We need the end piece for a robot's elbow rod, two to a machine and 100 a year. The rod pushes and pulls the forearm from a crank, with 8 kN either way in normal work and up to 21 kN in a crash, and swings through about 110°.

Measure from the pivot. The rod's tube is 40 × 40 mm aluminium with a 3 mm wall, and begins 50 mm away. The two pivots of a finished rod must be 900 mm apart and parallel. Each turns on a pair of sealed 6004 ball bearings, 42 mm outside and 12 wide, side by side and centred on the tube's middle plane. At the elbow the end works in a slot 48 mm wide, with 60 mm free round the pivot. The bearings must not creep out sideways, and should be replaceable. Expect overspray and solvent.

The eye has to be welded to an aluminium tube and still hold bearings accurately. So it is milled from 6061-T6 block, and both eyes are bored after welding, which sets the 900 mm and the parallelism together.

The body is 40 mm thick, flush with the tube, and leaves 4 mm on each side in the slot. A 28 mm radius head blends into a 40 mm wide shank by 15 mm fillets.

The bearing bore is a light press fit, entered from one face. It ends at a shoulder with a 36 mm hole, and a groove on the open side takes a standard 42 mm circlip. The pair is held both ways and comes out from one side.

Across the bore about 600 mm² of metal is left, so 21 kN gives 35 MPa. The thinnest wall, at the groove, is 5.75 mm.

CAD program (OpenSCAD, mm):

```openscad
// Rod eye.

$fn = 96;

LEAD_IN = 0.5;
N7 = -0.02;
ROD = 40;
EYE_R = 28;
EYE_SHANK = 50;
// two 6004 and a DIN 472 circlip
SEAT_D = 42 + N7;
SEAT_HALF = 12;
SEAT_SHOULDER = 36;
SEAT_GROOVE = 44.5;
SEAT_WIDTH = 2;
FILLET = 15;
eps = 0.01;

module hole(d, z0, z1) {
    translate([0, 0, min(z0, z1)])
        cylinder(d = d, h = abs(z1 - z0));
}

// A bored fit with its lead-in.
module fitted(d, face, to) {
    rotate_extrude()
        polygon([
            [0, to],
            [d / 2, to],
            [d / 2, face - LEAD_IN],
            [d / 2 + LEAD_IN + eps, face + eps],
            [0, face + eps]
        ]);
}

module bearing_seat(face) {
    hole(SEAT_SHOULDER, -face - eps, eps);
    fitted(SEAT_D, face, -SEAT_HALF);
    hole(SEAT_GROOVE, SEAT_HALF, SEAT_HALF + SEAT_WIDTH);
}

module eye_profile() {
    offset(r = -FILLET) offset(delta = FILLET)
        union() {
            circle(EYE_R);
            translate([-ROD / 2, 0])
                square([ROD, EYE_SHANK]);
        }
}

difference() {
    translate([0, 0, -ROD / 2])
        linear_extrude(height = ROD)
            eye_profile();
    bearing_seat(ROD / 2);
}
```
